A 1.5 kg camera turns and tilts on this piece, which plugs into the head of a fixed bracket.

- Datum: the bracket's front face, a 44 mm square with corners rounded to 10 mm; z outward along the pan axis.
- The bracket has a bore 24 mm wide and 56 mm deep. Three M4 lock screws enter it at z = -32, one from the top and one from each side.
- The camera's two arms are 28.1 mm apart inside. M5 screws pass through them on a cross axis at z = 19.
- The arms are rounded to 14.8 mm about that axis. Their straight flanks must land on a flat face at z = 4 after 45 degrees of tilt.
- On the camera's side, stay within 14 mm of the cross axis.
- The camera's lead passes through the middle; its plug is 7.5 x 5 mm.
- Pan: half a turn each way, then locked. Fully tilted, the camera's weight is 44 mm off the pan axis.
- Six a year.

Most of this is round, so it is turned from 6061 bar; the cheeks are then milled. It is hard-anodised because the spigot rubs in the bracket whenever the camera is re-aimed.

The spigot is 23.92 mm across and 38 mm long, with 0.08 mm of play. A groove 4.4 mm wide and about 1.5 mm deep takes the lock screws. They keep the yoke from pulling out, and any marks they leave stay below the sliding surface. Fully tilted, the camera pulls round with 1.5 x 9.81 x 0.044 = 0.65 N m, which is about 62 N at the bottom of the groove.

The collar is 4 mm thick, which puts the tilt stop at z = 4. At 44 mm across it is as wide as the bracket's face, whose corners stand up to 5 mm beyond it.

A 10 mm bore passes the plug, whose diagonal is 9 mm. The cheeks are 7 mm thick for the M5 threads and leave 14 mm between them for the lead. Rounded to 10 mm, they stay clear of the camera.

The model, in build123d:

```python
"""Pan yoke. z = 0 is the back of its collar."""

import math
from build123d import *

COLUMN = 44
NECK = 44
PAN_D = 24
PAN_LOCK_Y = -12
COLLAR_T, YOKE_SPIGOT, YOKE_W, YOKE_GAP, YOKE_R, YOKE_BORE, PIVOT = 4, 38, 28, 14, 10, 10, 19
X = Vector(1, 0, 0)
Z = Vector(0, 0, 1)
CUT = Mode.SUBTRACT


def segments(points, closed=True):
    """Lines (start, end) and arcs (start, middle, end) through (u, v) points; a third number rounds that corner."""
    spots, ends = [Vector(p[0], p[1]) for p in points], []
    for k, p in enumerate(points):
        if len(p) < 3 or not p[2]:
            ends.append((spots[k],))
            continue
        a, b = (spots[k - 1] - spots[k]).normalized(), (spots[(k + 1) % len(spots)] - spots[k]).normalized()
        half = math.acos(a.dot(b)) / 2
        reach = p[2] / math.tan(half)
        ends.append((spots[k] + a * reach, spots[k] + (a + b).normalized() * (p[2] / math.sin(half) - p[2]), spots[k] + b * reach))
    out = []
    for here, there in zip(ends, ends[1:] + ends[:1] if closed else ends[1:]):
        out += [here] * (len(here) == 3) + [(here[-1], there[0])] * ((here[-1] - there[0]).length > 1e-6)
    return out


def outline(points, plane=Plane.XY):
    """A sketch inside those points."""
    with BuildSketch(plane) as sketch:
        with BuildLine():
            for s in segments(points):
                Line(*s) if len(s) == 2 else ThreePointArc(*s)
        make_face()
    return sketch.sketch


def rounded(w, h, r, x=0, y=0):
    """The corners of a rounded rectangle."""
    return [(x + a * w / 2, y + b * h / 2, r) for a, b in ((-1, -1), (1, -1), (1, 1), (-1, 1))]


def facing(at, z, x=None):
    """A place at that point whose z looks that way."""
    return Location(Plane(Vector(at), z_dir=z) if x is None else Plane(Vector(at), x_dir=x, z_dir=z))


def block(xs, ys, zs, mode=Mode.ADD):
    with Locations((sum(xs) / 2, sum(ys) / 2, sum(zs) / 2)):
        Box(abs(xs[1] - xs[0]), abs(ys[1] - ys[0]), abs(zs[1] - zs[0]), mode=mode)


def pegs(d, spots, along, length, mode=Mode.ADD):
    with Locations(*[facing(s, along) for s in spots]):
        Cylinder(d / 2, length, align=(Align.CENTER, Align.CENTER, Align.MIN), mode=mode)


def holes(d, spots, along, depth):
    pegs(d, spots, along, depth, CUT)


def turned(points, mode=Mode.ADD):
    """Revolves (radius, z) points about z."""
    revolve(outline(points, Plane.XZ), Axis.Z, mode=mode)


LOCK_Z, LOCK_GROOVE, YOKE_SEAT = -NECK - PAN_LOCK_Y, (4.4, 1.5), PAN_D / 2 - 0.04
YOKE_SKIN = [(YOKE_SEAT - 0.8, -YOKE_SPIGOT), (YOKE_SEAT, 0.8 - YOKE_SPIGOT), (YOKE_SEAT, 0), (COLUMN / 2, 0), (COLUMN / 2, COLLAR_T)]

top = PIVOT + YOKE_R
with BuildPart() as part:
    turned([(0, -YOKE_SPIGOT), *YOKE_SKIN, (0, COLLAR_T)])
    turned(rounded(2 * LOCK_GROOVE[1], LOCK_GROOVE[0], 0, PAN_D / 2, LOCK_Z), CUT)
    extrude(outline([(-YOKE_R, COLLAR_T), (YOKE_R, COLLAR_T), (YOKE_R, top, YOKE_R), (-YOKE_R, top, YOKE_R)], Plane.YZ), amount=YOKE_W / 2, both=True)
    block((-YOKE_GAP / 2, YOKE_GAP / 2), (-COLUMN, COLUMN), (COLLAR_T, top), CUT)
    holes(YOKE_BORE, [(0, 0, -YOKE_SPIGOT)], Z, YOKE_SPIGOT + COLLAR_T)
    holes(5, [(-YOKE_W / 2, 0, PIVOT)], X, YOKE_W)

result = part.part
```
